Main plate of a pick-off head: it hangs a lift cylinder from a rail's runner. x runs back from a fixed datum, z up from the rail's centre.

- Runner behind it: 48 mm high, M6 at x 90.5 and 125.5, z ±17.5; its upper side is the reference.
- Drive: 402 N along x at z 0, 7 mm in front of the runner's face, through a T-shaped end with a 22 × 7 mm head from x 137 and a 14 mm neck.
- Lift cylinder in front: 40 mm wide, axis x 17, foot at z −108, M5 at x 5 and 29, z −95. Air fittings at (10.5, −80) and, with two leads, (23.5, −20).
- Guide bar below: M5 upward at x −5 and 39.
- Behind: bracket, M4 at x −5 and 39, 3 mm pins at x 3 and 31, z −68.5; striker, M4 at x 49.5 and 60.5, 4 mm dowel at x 55, z −20.
- Worst load: 157 N upward, 122 mm sideways and 75 mm forward of the leg.

The runner sits beside the lift, so the plate is an L: an arm 52 mm high along the rail and a leg 60 mm wide down to the cylinder's foot. I mill it from 6061 plate.

Its thickness comes from the drive line. With the thrust 7 mm in front of the runner, a 14 mm plate has its mid-plane on that line, so a T-slot cut through it is pushed without tilting. The slot's corners are relieved beyond the head, so that the square shoulders bear fully. A keeper screw enters from the top edge.

Behind, a 3 mm shoulder along the top rests on the runner's reference side and squares the head before the four screws are tightened.

A 45 mm window passes the upper fitting and both leads, and an 11 mm hole passes the lower fitting. Beside the lower part of the window about 37 mm of width is left, and there the worst load gives about 12 MPa. The inside corner has a 15 mm radius.

The part in build123d (millimetres):

```python
"""Carriage, drawn lying down: x as above, y up from the rail's centre, z forward from the plate's front face."""

import math
from build123d import *

LEAD_IN = 0.4
PITCH = {3: 0.5, 4: 0.7, 5: 0.8, 6: 1, 8: 1.25}
CLEAR = {3: 3.4, 4: 4.5, 5: 5.5, 6: 6.6}
COUNTERBORE = {3: 6.5, 4: 8, 5: 9.5, 6: 11}
SHORT_TAP = 9.2
DOWEL_FIT = 0.02
PIN_D = 4
PIN_L = 12
PIN_DRILL = 8
PEG_D = 3
PEG_IN = 7
PEG_DRILL = 8.5
RAIL_SEAT = 2
RUNNER_X = 108
RUNNER_W = 48
RUNNER_H = 33
RUNNER_HOLES = 35
RUNNER_SCREWS = [(RUNNER_X + a * RUNNER_HOLES / 2, b * RUNNER_HOLES / 2) for a in (-1, 1) for b in (-1, 1)]
STOP_BOLT_X, STOP_BOLT_Z = -15, -20
STOP_BOLT_L = 50
STOP_HEAD_T = 3
STOP_TIP = 6
STOP_TIP_X = STOP_BOLT_X + STOP_BOLT_L + STOP_HEAD_T
STRIKER_L = 22
STRIKER_HOLES = (-5.5, 5.5)
STRIKER = (STOP_TIP_X + STOP_TIP + STRIKER_L / 2, STOP_BOLT_Z)
STRIKER_SCREWS = [(STRIKER[0] + x, STOP_BOLT_Z) for x in STRIKER_HOLES]
CYL_OFFSET = 38
CARRIAGE_BACK = RAIL_SEAT - RUNNER_H
CARRIAGE_T, SHOULDER_H = 2 * (CYL_OFFSET + CARRIAGE_BACK), 3  # a shoulder along the back's top edge rests on the runner's reference side
LIFT_X, LEG_W, LEG_END, ARM_END, ARM_H, ARM_R, KNEE_R, CORNER_CUT = 17, 60, -108, 151, 52, 3, 15, 14
WINDOW, WINDOW_D, TOOLING_HOLE, TOOLING_D, CARRIAGE_SINK = (20, -11.5), 45, (130, 0), 5, 6.5
TEE_X = 137
TEE_HEAD_L = 7
TEE_HEAD_H = 22
TEE_NECK = 14
TEE_R = 0.5
TEE_END_PLAY = 0.1
TEE_SIDE_PLAY = 0.5
TEE_SLOT_R = 1.6  # the slot's round corners lie beyond the head, so that the square shoulders bear over their width
KEEPER_X = TEE_X + (TEE_HEAD_L + TEE_END_PLAY) / 2
KEEPER_SINK = 5.5
LIFT_D = 36
LIFT_SCREWS = [(LIFT_X + side * 12, -95) for side in (-1, 1)]
LOWER_PORT = (LIFT_X - 6.5, -80)
PORT_WAY_D = 11
LEG_TAP = 12
CROSS_SCREWS = [(side * 22, (LIFT_D + CARRIAGE_T) / 2) for side in (-1, 1)]
BRACKET_SCREWS, BRACKET_PINS = [[(LIFT_X + side * x, -68.5) for side in (-1, 1)] for x in (22, 14)]
DOWN = (180, 0, 0)
FRONT = (90, 0, 0)
BACK = (-90, 0, 0)
CUT = Mode.SUBTRACT


def outline(*corners, plane=Plane.XY):
    """A face through corners (u, v), or (u, v, radius) where one is rounded."""
    points = [c[:2] for c in corners]
    if sum(a[0] * b[1] - b[0] * a[1] for a, b in zip(points, points[1:] + points[:1])) < 0:
        points.reverse()
    with BuildSketch() as sketch:
        Polygon(*points, align=None)
        for u, v, radius in (c for c in corners if len(c) == 3):
            fillet(sketch.vertices().sort_by_distance((u, v, 0))[0], radius)
    return plane * sketch.face()


def half_section(*corners):
    """The half section of a round piece, through corners (diameter, z)."""
    return outline(*[(d / 2, z) for d, z in corners], plane=Plane.XZ)


def tap_drill(d, pitch=None):
    return round(d - (pitch or PITCH[d]) + 0.01, 1)


def drill_point(d):
    return d / 2 / math.tan(math.radians(59))


def bore(*steps, point=False, lead=LEAD_IN):
    """The room of a hole down from z = 0, in steps (diameter, depth), with a lead-in at its mouth."""
    corners, top = [(0, 0)] + [(steps[0][0] + 2 * lead, 0)] * bool(lead), lead
    for d, depth in steps:
        corners += [(d, -top), (d, -depth)]
        top = depth
    with BuildPart() as room:
        revolve(half_section(*corners, (0, -top - point * drill_point(steps[-1][0]))))
    return room.part


def tapped(d, depth, lead=LEAD_IN):
    """A blind tapped hole, drilled two pitches deeper than its thread."""
    return bore((d, depth), (tap_drill(d), depth + 2 * PITCH[d]), point=True, lead=lead)


def dowelled(d, depth, drilled):
    """A blind reamed hole."""
    return bore((d, depth), (round(d - 0.2, 1), drilled), point=True)


def pin_seat():
    """The reamed hole that a locating pin is pressed into."""
    return dowelled(PEG_D - DOWEL_FIT, PEG_IN, PEG_DRILL)


def sunk(d, sink, through):
    """A counterbored hole for a cap screw."""
    return bore((COUNTERBORE[d], sink), (CLEAR[d], through))


left, right, top = LIFT_X - LEG_W / 2, LIFT_X + LEG_W / 2, ARM_H / 2
floor, lip = TEE_X, TEE_X + TEE_HEAD_L + TEE_END_PLAY
head, neck = TEE_HEAD_H / 2 + TEE_SLOT_R, TEE_NECK / 2 + TEE_SIDE_PLAY
slot = [(floor, head, TEE_SLOT_R), (lip, head, TEE_SLOT_R), (lip, neck, TEE_R), (ARM_END, neck)]
with BuildPart() as piece:
    extrude(outline((left, LEG_END), (right, LEG_END), (right, -top, KNEE_R), (ARM_END, -top, ARM_R), (ARM_END, top, ARM_R),
                    (left + CORNER_CUT, top), (left, top - CORNER_CUT)), -CARRIAGE_T - SHOULDER_H)
    extrude(outline((left, LEG_END), (ARM_END, LEG_END), (ARM_END, RUNNER_W / 2), (left, RUNNER_W / 2), plane=Plane.XY.offset(-CARRIAGE_T)), -SHOULDER_H, mode=CUT)
    extrude(outline(*slot, *[(u, -v, *r) for u, v, *r in slot[::-1]]), -CARRIAGE_T, mode=CUT)
    chamfer(piece.faces().sort_by(Axis.Z)[-1].edges(), LEAD_IN)
    for places, d in (([WINDOW], WINDOW_D), ([TOOLING_HOLE], TOOLING_D), ([LOWER_PORT], PORT_WAY_D), (LIFT_SCREWS, 5)):
        with Locations(*places):
            add(bore((d, CARRIAGE_T)), mode=CUT)
    with Locations(*RUNNER_SCREWS):
        add(sunk(6, CARRIAGE_SINK, CARRIAGE_T), mode=CUT)
    with Locations(*[Location((x, z, -CARRIAGE_T), DOWN) for x, z in BRACKET_SCREWS + STRIKER_SCREWS]):
        add(tapped(4, SHORT_TAP), mode=CUT)
    with Locations(*[Location((x, z, -CARRIAGE_T), DOWN) for x, z in BRACKET_PINS]):
        add(pin_seat(), mode=CUT)
    with Locations(Location((*STRIKER, -CARRIAGE_T), DOWN)):
        add(dowelled(PIN_D - DOWEL_FIT, PIN_L / 2, PIN_DRILL), mode=CUT)
    with Locations(*[Location((LIFT_X + x, LEG_END, -CARRIAGE_T / 2), FRONT) for x, _ in CROSS_SCREWS]):
        add(tapped(5, LEG_TAP), mode=CUT)
    with Locations(Location((KEEPER_X, top, -CARRIAGE_T / 2), BACK)):
        add(bore((COUNTERBORE[4], KEEPER_SINK), (4, top)), mode=CUT)

result = piece.part
```
